z = 0 is the face where the payload meets it; z up.
- Closes the underside of a drone and carries a twist-on payload of 3.9 kg; allow 3 g.
- Above: a printed collar, 147 mm outside, 142 mm bore, resting at z = 16. Six M3 screws come in radially at z = 22, every 60°.
- Four leg blocks in the collar, radius 66.35 mm, hang down to z = 19. They push outward in a landing and must be held together.
- Payload: 108 mm across, with a neck of radius 41.75 mm. Three lugs, 34° wide, reach radius 46.5 mm at z = 2.75 to 5.1. They enter centred on 28°, 148° and 268° and turn 60°, anticlockwise seen from above. The one that enters at 28° runs on 6° further in that sense, with a ramp of another 10° ahead of it.
- Its sponge seal presses at radius 50.25 mm.
- A sprung 3 mm pin on an M5 × 0.5 sleeve, 12 mm long, locks it radially at z = 4.3.
- Outdoors; 150 a year.

This is a round part with close fits on both ends, so I turn it from thick 6061 tube and mill only what isn't round.

Outside, a cone joins the 147 mm body to a 110 mm face, wide enough for the seal. Above it a spigot 9.5 mm high and 4.4 mm thick fits the collar's bore and takes the six threads. Its own bore, radius 66.5 mm, surrounds the leg blocks with 0.15 mm to spare and ties them in a closed hoop.

The payload hangs on a 2.5 mm flange with three notches, one longer for the wide lug, so it fits one way only. At 3 g each lug carries 38 N, about 10 mm from the flange's root: roughly 14 MPa in bending. Two holes take stop pins that end the twist.

The inside is milled out to radius 54 mm to save weight, except for a 12 mm block that holds the locking pin's thread.

The model, in FreeCAD:

```python
"""Payload ring."""

import math
import FreeCAD as App
import Part
from FreeCAD import Vector

BODY_R = 73.5
Z_ADAPTER = 329  # heights in the drone: of this ring's lower face, and of the collar's top
Z_COLLAR = 398
PAYLOAD_R = 42
FLANGE = 2.5
LUG_OUT = 4.5
LUG_HALF, NOTCH_HALF, TWIST, BAYONET_TURN = 17, 21, 60, 28
KEY_NOTCH = 36
LUG_ROOM_OUT = 7.5
STOP_OUT = 3
STOP_D = 3
STOP_PRESS = 0.03
CATCH_Z = 4.3
CATCH_D = 3
CATCH_PLAY = 0.3
CATCH_THREAD = 5
CATCH_PITCH = 0.5
PAYLOAD_CATCH_L = 12
COLLAR_WALL = 2.5
COLLAR_SCREW_Z = -47
CONE_R, CONE_H, CONE_SPIGOT, CONE_WALL, CATCH_FACE_D = 55, 16, 9.5, 4.4, 8.5
CONE_LEDGE = (59.5, 8)  # radius and height of the step inside the cone that holds the catch's thread
CONE_POCKET_R, CATCH_BOSS_W = 54, 12  # beside the catch that step is milled away
CONE_SPOT_D, CONE_THREAD_L = 5.5, 7  # the catch's thread starts on a flat, sunk wholly under the cone
Z_AXIS = Vector(0, 0, 1)


def polar(r, turn, z=0):
    return Vector(r * math.cos(math.radians(turn)), r * math.sin(math.radians(turn)), z)


def every(count, first=0):
    return [first + k * 360 / count for k in range(count)]


def chamfered(points):
    """Corners (r, z); a third number is the chamfer of that corner."""
    out = []
    for k, (r, z, *size) in enumerate(points):
        for near in (points[k - 1], points[(k + 1) % len(points)]) if size else ():
            far = math.hypot(near[0] - r, near[1] - z)
            out.append((r + (near[0] - r) * size[0] / far, z + (near[1] - z) * size[0] / far))
        if not size:
            out.append((r, z))
    return out


def half_section(points):
    corners = [Vector(r, 0, z) for r, z in chamfered(points)]
    return Part.Face(Part.makePolygon(corners + corners[:1]))


def line(start, end):
    return Part.LineSegment(start, end).toShape()


def rim(r, first, last):
    """An arc about the origin, between two angles."""
    return Part.Arc(polar(r, first), polar(r, (first + last) / 2), polar(r, last)).toShape()


def rounding(center, start, end):
    """The shorter arc about a center."""
    middle = (start - center) + (end - center)
    middle.normalize()
    return Part.Arc(start, center + middle * (start - center).Length, end).toShape()


def radial_hole(r, turn, z, d, depth, above=0):
    """A cylinder along a radius, from depth inside r to above outside it."""
    return Part.makeCylinder(d / 2, depth + above, polar(r - depth, turn, z), polar(1, turn))


def sectors(r, out, turn, half, key, root, tip):
    """A disc with three sectors that stand out of it; the first runs on to the angle key."""
    top = r + out
    root_turn = math.degrees(math.asin(root / (r + root)))
    tip_turn = math.degrees(math.asin(tip / (top - tip)))
    # where the straight flanks start and end
    low = math.sqrt((r + root) ** 2 - root ** 2)
    high = math.sqrt((top - tip) ** 2 - tip ** 2)

    def flank(angle, side):
        """A sector's side with its two roundings, from the disc outward."""
        foot, head = angle - side * root_turn, angle + side * tip_turn
        return [
            rounding(polar(r + root, foot), polar(r, foot), polar(low, angle)),
            line(polar(low, angle), polar(high, angle)),
            rounding(polar(top - tip, head), polar(high, angle), polar(top, head)),
        ]

    edges = []
    for k, middle in enumerate(every(3, turn)):
        first, last = middle - half, middle + (half if k else key)
        edges += flank(first, 1)
        edges.append(rim(top, first + tip_turn, last - tip_turn))
        edges += reversed(flank(last, -1))
        edges.append(rim(r, last + root_turn, middle + 120 - half - root_turn))
    return Part.Face(Part.Wire(edges))


def notch_plan(r, turn):
    return sectors(r, LUG_OUT + 0.5, turn, NOTCH_HALF, KEY_NOTCH, 0.8, 2.5)


def stops_at(r, turn):
    """Ahead of the two plain lugs."""
    first = turn + TWIST + LUG_HALF + math.degrees(math.asin((STOP_D / 2 + 0.05) / (r + STOP_OUT)))
    return [polar(r + STOP_OUT, stop) for stop in every(3, first)[1:]]


def catch_turn(r, turn):
    return turn + TWIST - LUG_HALF - math.degrees((CATCH_D / 2 + CATCH_PLAY) / r)


def catch_hole(r, turn, length, d, depth, above=0):
    """A hole on the catch's axis, from a place so far out from its sleeve's inner end."""
    return radial_hole(r + LUG_ROOM_OUT + length, catch_turn(r, turn), CATCH_Z, d, depth, above)


def socket_cuts(r, turn, length):
    """The lugs' ways through the socket's flange, the stop pins' holes and the catch's thread."""
    cuts = [notch_plan(r, turn).extrude(Vector(0, 0, FLANGE))]
    cuts += [Part.makeCylinder((STOP_D - STOP_PRESS) / 2, FLANGE, place) for place in stops_at(r, turn)]
    cuts.append(catch_hole(r, turn, length, CATCH_THREAD, length + 2 * CATCH_PITCH))
    cuts.append(catch_hole(r, turn, length, CATCH_THREAD - CATCH_PITCH, length + 4 * CATCH_PITCH))
    return cuts


CONE_SPIGOT_R = BODY_R - COLLAR_WALL - 0.1
PAYLOAD_RING = [(PAYLOAD_R, 0, 0.3), (CONE_R, 0), (BODY_R, CONE_H - 0.5), (BODY_R, CONE_H), (CONE_SPIGOT_R, CONE_H), (CONE_SPIGOT_R, CONE_H + CONE_SPIGOT, 0.5),
                (CONE_SPIGOT_R - CONE_WALL, CONE_H + CONE_SPIGOT, 0.5), (CONE_SPIGOT_R - CONE_WALL, CONE_H - 2.5), CONE_LEDGE,
                (PAYLOAD_R + LUG_ROOM_OUT, CONE_LEDGE[1], 0.3), (PAYLOAD_R + LUG_ROOM_OUT, FLANGE), (PAYLOAD_R, FLANGE)]
CONE_THREADS_Z = Z_COLLAR + COLLAR_SCREW_Z - Z_ADAPTER


def cone_pocket():
    """A disc that leaves the catch's boss standing, its two outer corners rounded."""
    size = 3.3
    half = CATCH_BOSS_W / 2
    inner = PAYLOAD_R + LUG_OUT
    x = math.sqrt((CONE_POCKET_R - size) ** 2 - (half + size) ** 2)
    turn = math.degrees(math.asin((half + size) / (CONE_POCKET_R - size)))
    plan = Part.Face(Part.Wire([
        rim(CONE_POCKET_R, turn, 360 - turn),
        rounding(Vector(x, -half - size, 0), polar(CONE_POCKET_R, -turn), Vector(x, -half, 0)),
        line(Vector(x, -half, 0), Vector(inner, -half, 0)),
        line(Vector(inner, -half, 0), Vector(inner, half, 0)),
        line(Vector(inner, half, 0), Vector(x, half, 0)),
        rounding(Vector(x, half + size, 0), Vector(x, half, 0), polar(CONE_POCKET_R, turn)),
    ]))
    plan.rotate(Vector(0, 0, 0), Z_AXIS, catch_turn(PAYLOAD_R, BAYONET_TURN))
    return plan


ring = half_section(PAYLOAD_RING).revolve(Vector(0, 0, 0), Z_AXIS, 360)
cuts = [cone_pocket().translated(Vector(0, 0, FLANGE)).extrude(Vector(0, 0, CONE_H))]
cuts += socket_cuts(PAYLOAD_R, BAYONET_TURN, CONE_THREAD_L)
cuts.append(catch_hole(PAYLOAD_R, BAYONET_TURN, CONE_THREAD_L, CONE_SPOT_D, 0, above=6))
cuts.append(catch_hole(PAYLOAD_R, BAYONET_TURN, PAYLOAD_CATCH_L, CATCH_FACE_D, 0, above=6))
cuts += [radial_hole(CONE_SPIGOT_R, turn, CONE_THREADS_Z, 3, 5, above=1) for turn in every(6)]
for cut in cuts:
    ring = ring.cut(cut)

result = ring.removeSplitter()
Part.show(result)
```
